We need 6,000 gripper jaws a year, three per gripper. Each slides radially, carries a customer's finger and is driven both ways by a sloping key. Radii are from the gripper's axis with the jaw open; heights are from the jaw's sole.

- Guide: T-slot 6 mm high and 14.4 wide, neck 8.03 wide, all before anodising, out to radius 26. The housing's front is at height 10.5.
- Key: ground, 60 HRC, head 7 wide and 2.8 high, neck 2.8 wide, 6 high in all. Its outer face leans 40° from the axis, passes radius 7.9 at height 9.0 and runs outward toward the sole.
- Cover: underside at height 9.5, notched 8.4 wide from radius 6.8 outward.
- Finger: 8 mm seat centred at radius 22.4, 2 mm cross key, two M4 screws 11 apart.

Travel is 4 mm inward. The finger takes 98 N, 30 mm above its seat; the key presses with 750 N if this jaw alone jams. At assembly the key, tip radius 11.3, descends from the front while the jaw waits 3.8 mm further out, and must land on it.

The key is hard and ground, so the jaw has to be too. C45 flat bar is milled, its sloping T-slot is broached, and the jaw is hardened to 48 HRC. Guide and wedge faces are then ground and the jaw is phosphated to hold grease.

The foot is 14 × 5.94 mm and the neck 7.97 mm wide, which leaves 0.06 mm of play in the guide before coating. The guide's anodising and the jaw's phosphate take half of it. Small round reliefs where neck meets foot let the wheel run out.

The T-slot is 2.88 mm high, so the key has 0.08 mm of play, and its throat is 3.2 mm. Broaching allows 0.8 mm root radii, which a plain T-slot cutter would leave sharp.

The nose is 9.2 mm high and passes under the cover. Waiting, it stands at radius 11.7 and lets the key's 11.3 mm tip by. The foot reaches 1.5 mm further in, so the key lands on its lips.

The finger pad is 20 mm long and 13.5 mm above the sole, 3 mm clear of the housing.

CAD program (CadQuery, mm):

```python
"""Jaw. Origin: under the nose, on the sole, 7.9 mm from the gripper's axis with the jaw open; x runs outward."""

from math import cos, radians, sin, tan
import cadquery as cq

BREAK = 0.3
SECTOR = 60  # half the angle between neighbouring jaws
JAW_L, JAW_H, JAW_EDGE = 24.5, 13.5, 0.4
NOSE_H = 9.2  # the nose passes under the cover
GUIDE_Z = 30.5  # the guide's floor; this and CAM_Z, the key's underside, are heights from the gripper's rear face
GUIDE_H = 6
GUIDE_PLAY = 0.06
FOOT_W, FOOT_H = 14, GUIDE_H - GUIDE_PLAY
TOE_L, TOE_W = 1.5, 7.5  # the foot reaches in past the nose, so that a key coming straight down lands on its lips
TOE_MITRE = (FOOT_W - TOE_W) / 2 / tan(radians(SECTOR))  # lead-in; also clears the next jaw when closed
PAD_L, PAD_W = 20, 7.97  # finger seat 8 h9
PAD_X = JAW_L - PAD_L / 2
NECK_RELIEF_R, NECK_RELIEF_DEPTH = 0.5, 0.3  # round run-out for the grinding wheel where the neck meets the foot
NECK_RELIEF_Y, NECK_RELIEF_Z = (face + NECK_RELIEF_R - NECK_RELIEF_DEPTH for face in (PAD_W / 2, FOOT_H))
CROSS_SLOT_W, CROSS_SLOT_DEPTH = 2.02, 2  # finger key 2 H9 once coated
FINGER_THREAD, FINGER_THREAD_DEPTH, FINGER_PITCH = 4, 8, 11
WEDGE_ANGLE = 40  # from the axis
KEY_NECK_W, KEY_HEAD_H, KEY_H = 2.8, 2.8, 6
KEY_PLAY, KEY_SIDE_PLAY = 0.08, 0.4  # on the working faces, and across the neck
ROOT_R = 0.5  # at the key's roots
SLOT_ROOT_R, SLOT_ROOT_SINK = 0.8, 0.1  # the slot's roots lie below its faces: they let the wheel run out and hold grease
KEY_SLOT_W, KEY_SLOT_H, KEY_SLOT_NECK_W = 9.3, KEY_HEAD_H + KEY_PLAY, KEY_NECK_W + KEY_SIDE_PLAY
LIP_BACK = KEY_H - ROOT_R  # from the slot's floor; the lips stay clear of the key's roots
KEY_RELIEF_W, KEY_RELIEF = 4.2, 0.5
CAM_Z, CAM_H = 31.5, 8  # keys and jaws overlap by 5 mm or more along the slope at both ends of the stroke
PITCH = {2: 0.4, 4: 0.7, 5: 0.8}  # ISO metric coarse
DRILL_POINT = 140
RUN_OUT = 2  # pitches drilled past a blind thread
MOUTH = {2: 2.6, 4: 4.3, 5: 5.2}  # countersink of each thread


def point_length(d):
    """Length of a drill's cone."""
    return d / 2 / tan(radians(DRILL_POINT / 2))


def turned(*outline):
    """A solid of revolution about z, from (radius, height) corners."""
    return cq.Workplane("XZ").polyline(outline).close().revolve(360, (0, 0), (0, 1))


def tapped_hole(d, depth):
    """A countersunk blind thread down from z = 0, with its tap drill."""
    core, drilled, mouth = d - PITCH[d], depth + RUN_OUT * PITCH[d], MOUTH[d]
    return turned((0, 0), (mouth / 2, 0), (d / 2, (d - mouth) / 2), (d / 2, -depth), (core / 2, -depth),
                  (core / 2, -drilled), (0, -drilled - point_length(core)))


def wedge_plane(radius, height):
    """The face on which a key pushes its jaw: z is its outward normal, and x runs down the slope."""
    lean = radians(WEDGE_ANGLE)
    return cq.Plane((radius, 0, height), xDir=(sin(lean), 0, -cos(lean)), normal=(cos(lean), 0, sin(lean)))


def across(wedge):
    """The plane of a key's section: y is the wedge's outward normal."""
    return cq.Plane(wedge.origin, xDir=wedge.yDir, normal=wedge.xDir)


JAW_Z = GUIDE_Z + GUIDE_PLAY / 2
JAW_WEDGE = wedge_plane(0, CAM_Z + CAM_H - JAW_Z)


def key_slot_section():
    """The jaw's T-slot with its floor at y = 0."""
    neck, lip, roots = KEY_SLOT_NECK_W / 2, -KEY_SLOT_H, KEY_SLOT_W - 2 * SLOT_ROOT_R
    flank = [(neck, -KEY_H), (neck, lip - ROOT_R), (neck + 2 * ROOT_R, lip + ROOT_R)]
    return (
        cq.Sketch()
        .push([(0, lip / 2)])
        .rect(roots, KEY_SLOT_H)
        .reset()
        .push([(-roots / 2, lip / 2), (roots / 2, lip / 2)])
        .slot(KEY_SLOT_H + 2 * SLOT_ROOT_SINK - 2 * SLOT_ROOT_R, 2 * SLOT_ROOT_R, angle=90)
        .reset()
        .rect(KEY_RELIEF_W, 2 * KEY_RELIEF)
        .polygon([*flank, *[(-x, y) for x, y in flank[::-1]], flank[0]])
        .clean()
    )


finger_thread = tapped_hole(FINGER_THREAD, FINGER_THREAD_DEPTH)

# Foot; the short upper edges of its ends are only tumbled
side = [(JAW_L, FOOT_W / 2), (TOE_MITRE - TOE_L, FOOT_W / 2), (-TOE_L, TOE_W / 2)]
jaw = (
    cq.Workplane("XY")
    .polyline([*side, *[(x, -y) for x, y in side[::-1]]])
    .close()
    .extrude(FOOT_H)
    .edges("|Z and >X")
    .chamfer(JAW_EDGE)
    .faces("<Z")
    .edges()
    .chamfer(JAW_EDGE)
    .edges("|X and >Z")
    .chamfer(BREAK)
)

# Nose and finger pad with its cross slot
nose = cq.Workplane("XY", origin=(0, 0, FOOT_H)).box(
    PAD_X, PAD_W, NOSE_H - FOOT_H, centered=(False, True, False)
)
pad = (
    cq.Workplane("XY", origin=(PAD_X, 0, FOOT_H))
    .rect(PAD_L, PAD_W)
    .extrude(JAW_H - FOOT_H)
    .edges("|Z")
    .chamfer(JAW_EDGE)
)
cross_slot = (
    cq.Workplane("XY", origin=(PAD_X, 0, JAW_H))
    .rect(CROSS_SLOT_W, FOOT_W)
    .extrude(-CROSS_SLOT_DEPTH)
)
jaw = jaw.union(nose).union(pad).cut(cross_slot).edges(">Z").chamfer(JAW_EDGE)
neck_relief = (
    cq.Workplane("YZ")
    .pushPoints([(NECK_RELIEF_Y, NECK_RELIEF_Z), (-NECK_RELIEF_Y, NECK_RELIEF_Z)])
    .circle(NECK_RELIEF_R)
    .extrude(JAW_L, both=True)
)
jaw = jaw.cut(neck_relief)
for x in (PAD_X - FINGER_PITCH / 2, PAD_X + FINGER_PITCH / 2):
    jaw = jaw.cut(finger_thread.translate((x, 0, JAW_H)))

# Sloping T-slot for the key, and the bevel under its lips
# It is broached, as the T-slot cutters have no corner radius
key_slot = cq.Workplane(across(JAW_WEDGE)).placeSketch(key_slot_section()).extrude(JAW_L, both=True)
bevel = (
    cq.Workplane(JAW_WEDGE)
    .workplane(offset=-LIP_BACK)
    .rect(2 * JAW_L, 2 * JAW_L)
    .extrude(-JAW_L)
)
jaw = jaw.cut(key_slot).cut(bevel)

result = jaw
```
